- The driven belt pulley on the input of a robot's wrist reducer, turning at up to 2,000 rpm with 1.2 N m at most.
- Datum: end face of the reducer's hollow shaft, on its axis.
- Shaft: 30 mm outside, standing 5 mm out of the reducer's case, with six M3 threads on a 25.5 mm circle in its end face.
- The middle of the belt runs 27 mm beyond that face. The belt is 10 mm wide, 5 mm pitch, profile 5M of ISO 13050.
- The motor's pulley has 20 teeth, and a flange only on the side away from the reducer. The reducer must turn at two thirds of the motor's speed.
- A cable guard tube, 16 mm outside, runs through the middle and may not be touched. It turns slowly, with the reducer's output.
- The pulley must pass a 64 mm bore. Low inertia helps.
- 40 a year, for clean, dry air.

Two thirds of the speed of 20 teeth asks for 30 teeth. The belt lies 27 mm from the shaft's end, so the pulley becomes a cup: a toothed crown at the open end, a thin sleeve, and a web that is screwed to the shaft. Turned from 55 mm bar in 6061, with the teeth milled after, it stays light.

The web is 4 mm thick. Its six screws go in through the 33 mm bore, which clears their heads. At 1.2 N m each screw must hold only 1.2 / (6 × 0.01275) = 16 N by friction. A recess 30 mm wide and 3 mm deep centres the pulley on the shaft.

The sleeve is 39 mm outside, with a 3 mm wall. The web's 18 mm hole leaves 1 mm round the guard tube. One flange, 52 mm across, sits on the reducer's side. With the motor pulley's flange on the other side, the belt can't walk off either way.

The model, in CadQuery:

```python
"""Wrist pulley, about the middle of its belt, with z toward the reducer.

The end face of the reducer's shaft lies at z = 27.
"""

import cadquery as cq
from math import pi

RUN_GAP = 1
LEAD_IN = 0.5
WRIST_GEAR = dict(boss=6, stub=5, face=30, shaft=30, hollow=21, hub_circle=25.5)
HUB_SCREWS = 6
GUARD_PLAY = 5
WRIST_STAGE = dict(pitch=5, large=30)
TOOTH = dict(line=0.57, groove=3.3, depth=2.2, corner=0.5, face=12)  # ISO 13050, 5M
RIM_T = 1.5
RIM_OVER = 2.5
PULLEY_WEB = 4


def pitch_r(pitch, teeth):
    return teeth * pitch / (2 * pi)


SPIGOT = 3
NOSE_Z = 19
WRIST_BELT_Z = 86
WRIST_GEAR_Z = NOSE_Z - RUN_GAP + WRIST_GEAR["face"]
WRIST_BELT_DROP = WRIST_BELT_Z - WRIST_GEAR_Z


def disc(d, z0, z1):
    return cq.Workplane("XY", origin=(0, 0, z0)).circle(d / 2).extrude(z1 - z0)


def tip_r(pitch, teeth):
    return pitch_r(pitch, teeth) - TOOTH["line"]


def groove_r(pitch, teeth):
    """From a pulley's axis to the centre of a groove."""
    return tip_r(pitch, teeth) - TOOTH["depth"] + TOOTH["groove"] / 2


def toothed(pitch, teeth, z0, z1):
    return (
        disc(2 * tip_r(pitch, teeth), z0, z1)
        .polarArray(groove_r(pitch, teeth), 0, 360, teeth)
        .circle(TOOTH["groove"] / 2)
        .cutBlind(z1 - z0)
        .edges("|Z")
        .fillet(TOOTH["corner"])
        .rotate((0, 0, 0), (0, 0, 1), 180 / teeth)
    )


gear = WRIST_GEAR
pitch, teeth = WRIST_STAGE["pitch"], WRIST_STAGE["large"]
drop = WRIST_BELT_DROP

half, end = TOOTH["face"] / 2, drop - gear["boss"] - gear["stub"]
rim = half

# Toothed ring, rim and hub
body = (
    toothed(pitch, teeth, -half, half)
    .union(disc(round(2 * (tip_r(pitch, teeth) + RIM_OVER)), rim, rim + RIM_T))
    .union(disc(gear["shaft"] + 9, half, end + SPIGOT))
)

# Seat for the gear's shaft, with a lead-in at its mouth
body = (
    body.cut(disc(gear["shaft"], end, end + SPIGOT))
    .faces(">Z")
    .edges(cq.selectors.RadiusNthSelector(0))
    .chamfer(LEAD_IN)
)

# Bores from below, leaving the web
body = body.cut(disc(gear["hollow"] - GUARD_PLAY + 2 * RUN_GAP, -half, end)).cut(
    disc(gear["hub_circle"] + 7.5, -half - RIM_T, end - PULLEY_WEB)
)

# Hub screws
screws = (
    cq.Workplane("XY", origin=(0, 0, end - PULLEY_WEB))
    .polarArray(gear["hub_circle"] / 2, 180 / HUB_SCREWS, 360, HUB_SCREWS)
    .circle(3.2 / 2)
    .extrude(PULLEY_WEB)
)

result = body.cut(screws)
```
